Four equal flaps, 90 degrees apart, wrap a child's limb above the cradle of a prosthetic leg. Laces draw them in. Datum: the cradle's axis, at the height of the flap's screws; z up.

- Cradle: outside radius 55 mm, top edge at z 6.2. M3 threads at z 0, in the flap's middle and 40.6 degrees to each side. A groove 1.6 mm deep runs round it from z −2.5 to 2.7, flat on top.
- Limb 80 to 85 mm across, with 6 mm of padding between; to be held up to at least z 106.
- Two 0.8 mm laces, 30 N pull, wound by reels with 38 mm flanges that are sewn onto the front flap at z 42.7 and 101.5.
- Must bend 10 degrees outward and 9 inward.
- At toe-off the limb pulls one flap's root with up to 480 N.
- Worn all day against a sweating limb. 200 a year.

Bending at every fitting while holding 480 N at the root asks for a tough elastomer. I mould it in polyurethane of 95 Shore A, 3 mm thick, and of the polyether kind, since warm sweat breaks down the polyester kind; one mould serves all four places, and 200 a year justify it. Eyelet and screw holes are drilled afterwards.

The pull goes into a bead, 1.5 mm deep, that hooks into the cradle's groove along about 85 mm: 480 / (85 × 1.5) = 3.8 MPa. Three screw ears only keep it hooked.

The flap follows the cradle's 55 mm radius at its root and flattens to 78 mm above, the curve that the laces give it. It is 124 mm tall and narrows upward, which leaves gaps to close. Nine rows of diamond openings let it bend and let sweat out. Where it flares away from the padding, ribs behind the lattice carry the pad.

Six eyelets stand in pairs at z 33, 71 and 116, so each lace can run straight round at its own level and zigzag to the middle. Outer edges are rounded.

As drawn, neighbouring flaps collide at the root: each reaches past 45 degrees from its middle, so they overlap by 0.5 mm in the sheet at z 3 to 7, and by up to 1 mm at the bead's upper corners. Before the mould is made, both sides must be cut back to 44.5 degrees from the middle, which leaves 0.9 mm between flaps.

The part in FreeCAD (millimetres):

```python
"""Flap."""

import math
import FreeCAD as App
import Part
from FreeCAD import Vector

CRADLE_R = 55
CRADLE_H = 44.7
SKIRT_H = 22.5
RIM_H = CRADLE_H - SKIRT_H
FLAP_SCREW_H = 16
FLAP_T, FLAP_TOP, FLAP_BOTTOM, FLAP_EDGE = 3, 120, -2.6, 1.2
FLAP_OUT, FLAP_R, FLARE = 48.8, 78, (RIM_H - FLAP_SCREW_H, 47)  # formed to the curve that the laces give it
FLAP_AXIS = FLAP_OUT - FLAP_R
FLAP_SIDE = [(36.6, 12), (26, 66), (22.8, FLAP_TOP)]
FLAP_SHOULDER = [(38, FLAP_BOTTOM), (40.7, 3), (40.7, 7)]
EAR_R = 4.15
EAR_ANGLE = 40.6
EAR_HOLE = 3.3
EAR_SEAT_D = 5.8
EAR_SEAT_R = 57.3
EAR_SEAT_FLARE = 40
BEAD_DEPTH = 1.5
BEAD_SPAN = (-2.4, 2.7)
BACKING_W, BACKING_SPAN, BACKING_R = 3, (12.5, 38), FLAP_R + 1  # ribs behind the lattice carry the pad where the flap flares away from it
LATTICE_ROWS, LATTICE_START, LATTICE_RISE, LATTICE_PITCH = 9, 6.7, 12.85, 17.3
DIAMOND_W, DIAMOND_H, DIAMOND_R, SLIVER_R, BORDER, LATTICE_SPAN = 10.8, 16, 1.5, 0.5, 2.8, (3, 114.5)
HOLE_FLARE = [(-4.2, -0.1), (-2.2, 0.1), (-0.7, 0.55), (0.8, 1.9)]  # depth from the outer face, widening
EYELETS = {"low": (27.3, 33), "mid": (17.5, 71.2), "top": (19, 116.4)}
EYELET_T, EYELET_R, EYELET_FOOT, EYELET_RISE, EYELET_HOLE = 3.2, 2.4, 3.5, 1.3, 2


def radial(angle, radius, z):
    """A place on an upright cylinder, with its Z pointing outward."""
    turn = App.Placement(Vector(), App.Rotation(Vector(0, 0, 1), angle))
    return turn * App.Placement(Vector(radius, 0, z), App.Rotation(Vector(0, 1, 0), 90))


EAR_ANGLES = (-EAR_ANGLE, 0, EAR_ANGLE)


def bead_ring():
    """The flaps' bead all round the cradle: flat above, where it bears, and bevelled below, so that its groove prints without support."""
    low, high = BEAD_SPAN
    inner, outer = CRADLE_R - BEAD_DEPTH, CRADLE_R + 0.1
    corners = [(inner, high), (inner, low + outer - inner), (outer, low), (outer, high), (inner, high)]
    # drawn at the back, so that the seam stays clear of the flap
    profile = Part.Face(Part.makePolygon([Vector(-r, 0, z) for r, z in corners]))
    return profile.revolve(Vector(), Vector(0, 0, 1), 360)


def flap_arc(h):
    """Centre and radius of the flap's inner face at a height: it hugs the cradle, and flattens above it."""
    t = min(max((h - FLARE[0]) / (FLARE[1] - FLARE[0]), 0), 1)
    t = t * t * (3 - 2 * t)
    radius = 1 / ((1 - t) / CRADLE_R + t / FLAP_R)
    return CRADLE_R + (FLAP_OUT - CRADLE_R) * t - radius, radius


def on_flap(u, h):
    """A point on the flap's outer face."""
    centre, radius = flap_arc(h)
    angle, shift = u / FLAP_R, centre - FLAP_AXIS
    reach = shift * math.cos(angle) + math.sqrt((radius + FLAP_T) ** 2 - (shift * math.sin(angle)) ** 2)
    return Vector(FLAP_AXIS + reach * math.cos(angle), reach * math.sin(angle), h)


def flap_plane(u, h):
    """The plane that touches the flap's outer face there; its X runs along u."""
    across, up = on_flap(u + 1, h) - on_flap(u - 1, h), on_flap(u, h + 4) - on_flap(u, h - 4)
    normal = across.cross(up)
    return App.Placement(on_flap(u, h), App.Rotation(across, normal.cross(across), normal, "ZXY"))


def flap_form(above):
    """All that lies behind the flap's inner face (0) or its outer face (FLAP_T)."""
    sections = []
    for h in range(-15, 136, 5):
        centre, radius = flap_arc(h)
        x, y = centre + math.sqrt((radius + above) ** 2 - 49 ** 2), 49
        front = Part.Arc(Vector(x, -y, h), Vector(centre + radius + above, 0, h), Vector(x, y, h)).toShape()
        back = Part.makePolygon([Vector(x, y, h), Vector(0, y, h), Vector(0, -y, h), Vector(x, -y, h)])
        sections.append(Part.Wire([front, *back.Edges]))
    return Part.makeLoft(sections, True, False, False, 8)


def side_u(h):
    """Half the flap's width at a height."""
    side = Part.Arc(*[Vector(u, z, 0) for u, z in FLAP_SIDE]).toShape().Curve
    return side.Center.x - math.sqrt(side.Radius ** 2 - (h - side.Center.y) ** 2)


def wrapped_outline(corners, side):
    """The wedge that an outline in (u, h) sweeps about the axis of the flap's curve; corners and side are its right half, from below."""
    sections = []
    for x in (25, 65):
        below, edge = ([Vector(x, (x - FLAP_AXIS) * math.tan(u / FLAP_R), h) for u, h in points] for points in (corners, side))
        half = [edge[0]] + below[::-1]
        bottom = Part.makePolygon(half + [Vector(p.x, -p.y, p.z) for p in half[::-1]])
        curve = Part.BSplineCurve()
        curve.interpolate(edge)
        right = curve.toShape()
        left = right.mirror(Vector(), Vector(0, 1, 0))
        top = Part.LineSegment(Vector(x, -edge[-1].y, edge[-1].z), edge[-1]).toShape()
        sections.append(Part.Wire([*bottom.Edges, left, top, right]))
    return Part.makeLoft(sections, True, True)


def lattice(bottom, border, least):
    """The diamond openings above a height, each as (u, h, its outline about that point), cut short at the border; least: the narrowest that is kept."""
    right = [Vector(side_u(h) - border, h, 0) for h in (bottom, FLAP_SIDE[1][1], LATTICE_SPAN[1])]
    left = [Vector(-p.x, p.y, 0) for p in right[::-1]]
    field = Part.Face(Part.Wire([
        Part.Arc(*right).toShape(),
        Part.LineSegment(right[-1], left[0]).toShape(),
        Part.Arc(*left).toShape(),
        Part.LineSegment(left[-1], right[0]).toShape(),
    ]))
    diamond = Part.Face(Part.makePolygon([
        Vector(DIAMOND_W / 2, 0, 0),
        Vector(0, DIAMOND_H / 2, 0),
        Vector(-DIAMOND_W / 2, 0, 0),
        Vector(0, -DIAMOND_H / 2, 0),
        Vector(DIAMOND_W / 2, 0, 0),
    ]))
    openings = []
    for row in range(LATTICE_ROWS):
        h = LATTICE_START + row * LATTICE_RISE
        for column in range(-4 + row % 2, 5, 2):
            u = column * LATTICE_PITCH / 2
            wide = side_u(h) - border - abs(u) + DIAMOND_W / 2
            if h < bottom or wide < least:
                continue
            corner = DIAMOND_R if wide > 2 * DIAMOND_R else SLIVER_R
            opening = diamond.common(field.translated(Vector(-u, -h, 0))).Faces[0].OuterWire
            openings.append((u, h, opening.makeOffset2D(-corner).makeOffset2D(corner)))
    return openings


def flap_ears():
    ears = []
    for a in EAR_ANGLES:
        # each seam is turned toward the middle of the flap, clear of its edge
        turn = App.Placement(Vector(0, 0, -6), App.Rotation(Vector(0, 0, 1), -90 if a > 0 else 90))
        ears.append(Part.makeCylinder(EAR_R, 12).transformed((radial(a, CRADLE_R, 0) * turn).toMatrix()))
    return ears


def flap_openings():
    """The lattice's openings, rounded toward the outer face; the middle screw's ear stands into the one above it."""
    ear = flap_ears()[1]
    openings = []
    for u, h, outline in lattice(LATTICE_SPAN[0], BORDER, 3 * SLIVER_R):
        plane = flap_plane(u, h)
        sections = []
        for depth, wider in HOLE_FLARE:
            place = plane * App.Placement(Vector(0, 0, depth), App.Rotation())
            sections.append(outline.makeOffset2D(wider).transformed(place.toMatrix()))
        openings.append(Part.makeLoft(sections, True, False, False, 8).cut(ear))
    return openings


def flap_outline():
    heights = [FLAP_SIDE[0][1] + (FLAP_TOP - FLAP_SIDE[0][1]) * k / 6 for k in range(7)]
    return wrapped_outline(FLAP_SHOULDER, [(side_u(h), h) for h in heights]).multiFuse(flap_ears())


def backing_bar(a, b, width):
    """A bar from a to b, as seen along X, that widens toward the flap."""
    sections = []
    for x, w in ((40, width - 0.3), (CRADLE_R + 1, width + 0.3)):
        side = Vector(1, 0, 0).cross(b - a).normalize() * (w / 2)
        corners = (a + side, b + side, b - side, a - side, a + side)
        sections.append(Part.makePolygon([p + Vector(x, 0, 0) for p in corners]))
    return Part.makeLoft(sections, True, True)


def flap_backing():
    """Ribs from the flap's flare to the back of its pad, behind the middle of the lattice's lower struts."""
    def node(column, row):
        return Vector(0, BACKING_R * math.sin(column * LATTICE_PITCH / 2 / FLAP_R), LATTICE_START + row * LATTICE_RISE)

    struts = []
    for row in range(3):
        for column in range(-3 + row % 2, 4, 2):
            for other in (column - 1, column + 1):
                if abs(other) < 4:
                    struts.append(backing_bar(node(column, row), node(other, row + 1), BACKING_W))
    middle = sum(BACKING_SPAN) / 2
    span = backing_bar(Vector(0, -CRADLE_R, middle), Vector(0, CRADLE_R, middle), BACKING_SPAN[1] - BACKING_SPAN[0])
    pad = Part.makeCylinder(FLAP_R, FLAP_TOP)
    pad.rotate(Vector(), Vector(0, 0, 1), 180)  # its seam at the back
    pad.translate(Vector(FLAP_AXIS, 0, 0))
    return struts[0].multiFuse(struts[1:]).common(span).common(flap_form(0.5)).cut(pad)


EYELET_PLANES = [flap_plane(s * u, h) for u, h in EYELETS.values() for s in (-1, 1)]


def flap_eyelets():
    x = -EYELET_T / 2
    top = [Vector(x, EYELET_R * math.cos(math.radians(a)), EYELET_RISE + EYELET_R * math.sin(math.radians(a))) for a in (20, 90, 160)]
    foot = Part.makePolygon([top[2], Vector(x, -EYELET_FOOT, -1.5), Vector(x, EYELET_FOOT, -1.5), top[0]])
    profile = Part.Face(Part.Wire([Part.Arc(*top).toShape(), *foot.Edges]))
    eyelet = profile.extrude(Vector(EYELET_T, 0, 0))
    rims = [e for e in eyelet.Edges if abs(e.CenterOfMass.x) > EYELET_T / 4 and e.CenterOfMass.z > -1]
    eyelet = eyelet.makeFillet(0.9, rims)
    return [eyelet.transformed(plane.toMatrix()) for plane in EYELET_PLANES]


EAR_PLACES = [radial(a, EAR_SEAT_R, 0) for a in EAR_ANGLES]


def flap_seats():
    """The dished seats of the three screw heads."""
    seat = Part.makeCone(EAR_SEAT_D / 2, EAR_SEAT_D / 2 + math.tan(math.radians(EAR_SEAT_FLARE)), 1)
    return [seat.transformed(place.toMatrix()) for place in EAR_PLACES]


def flap_holes():
    """The holes of the eyelets and of the three screws."""
    lace = Part.makeCylinder(EYELET_HOLE / 2, 2 * EYELET_T, Vector(-EYELET_T, 0, EYELET_RISE), Vector(1, 0, 0))
    depth = FLAP_T + BEAD_DEPTH
    screw = Part.makeCylinder(EAR_HOLE / 2, 2 * depth, Vector(0, 0, -depth))
    return ([lace.transformed(plane.toMatrix()) for plane in EYELET_PLANES]
            + [screw.transformed(place.toMatrix()) for place in EAR_PLACES])


def flap_sheet():
    """The curved sheet and its bead, with its outer face's edges rounded."""
    behind = flap_form(0).cut(bead_ring())
    sheet = flap_outline().common(flap_form(FLAP_T)).cut(behind)
    outer = max(sheet.Faces, key=lambda f: f.Area)
    return sheet.makeFillet(FLAP_EDGE, outer.Edges)


flap = flap_sheet().cut(flap_openings())
flap = flap.multiFuse([flap_backing(), *flap_eyelets()]).removeSplitter()
flap = flap.cut(flap_holes() + flap_seats())

result = flap
Part.show(result)
```
